- Stands under each of the two columns of a 50 kg sensor mast on a vehicle's roof.
- Datum: x from the column's front face, y from the vehicle's centreline.
- Column: hollow, x 0 to 160, y 137 to 223.
- Tie: a flat bar 30 × 10 mm, x -3 to 27, welded between the inner edges of the two feet, which lie 108 mm either side of the centreline.
- Roof: M10 threads at (17, 241), (80, 241), (143, 241), (17, 121) and (143, 121), a hole for an 8 mm dowel at (80, 121), and a 50 mm cable hole at (52, 180). The roof is flat out to y = 265.
- Cables for sensors and lamps rise through the foot into the column.
- An emergency stop at 2.4 m/s² puts about 100 N m on the mast, shared by both columns.
- After removal, the mast must return to its surveyed position, because navigation depends on it.
- Both sides of the vehicle need one: 80 a year.

The load is small: 100 N m over bolts 126 mm apart is about 800 N, shared by both feet. What matters is a flat seat and a repeatable position.

I cut the foot from 10 mm S235 plate, 195 × 148 mm with 8 mm corners. It reaches beyond the column on all sides, so the column can be welded on and the bolts stay outside it, where a spanner reaches them. A 20 mm washer clears the column by 8 mm at y = 241, and by 6 mm at y = 121.

The five bolt holes are 12 mm for M10, so they don't locate anything. That is left to the single 8 mm dowel hole in each foot; the two feet, joined by the tie, together fix position and angle. Welding shifts these holes, which lie 242 mm apart, so they and the roof's are cut small and reamed to 8 mm through foot and roof together, with the welded mast bolted down in its place. Then the dowels are driven in from above. A 44 mm hole inside the column passes the cables and takes a rubber grommet.

The plate is flat and has no countersinks, so the same piece turned over serves the other side.

The model, in CadQuery:

```python
"""Tower foot. x = 108 is the column's front face, y = 0 the vehicle's centreline and z = 0 the underside."""

import cadquery as cq

CLEAR = {3: 3.4, 4: 4.5, 5: 5.5, 6: 6.6, 8: 9, 10: 11, 12: 13.5}
SMALL_DUCT_D = 44
DOWEL_D = 8
FOOT_T = 10
FOOT_X, FOOT_Y = (88, 283), (108, 256)
FOOT_BOLTS = [(x, 241) for x in (125, 188, 251)] + [(x, 121) for x in (125, 251)]
FOOT_DOWEL = (188, 121)  # the tower comes back to its surveyed place
TOWER_DUCT = (160, 180)

foot = (
    cq.Workplane("XY")
    .moveTo(sum(FOOT_X) / 2, sum(FOOT_Y) / 2)
    .rect(FOOT_X[1] - FOOT_X[0], FOOT_Y[1] - FOOT_Y[0])
    .extrude(FOOT_T)
    .edges("|Z")
    .fillet(8)
)
holes = (
    cq.Workplane("XY")
    .pushPoints(FOOT_BOLTS)
    .circle(CLEAR[10] / 2 + 0.5)
    .pushPoints([TOWER_DUCT])
    .circle(SMALL_DUCT_D / 2)
    .pushPoints([FOOT_DOWEL])
    .circle(DOWEL_D / 2)
    .extrude(FOOT_T)
)

result = foot.cut(holes)
```
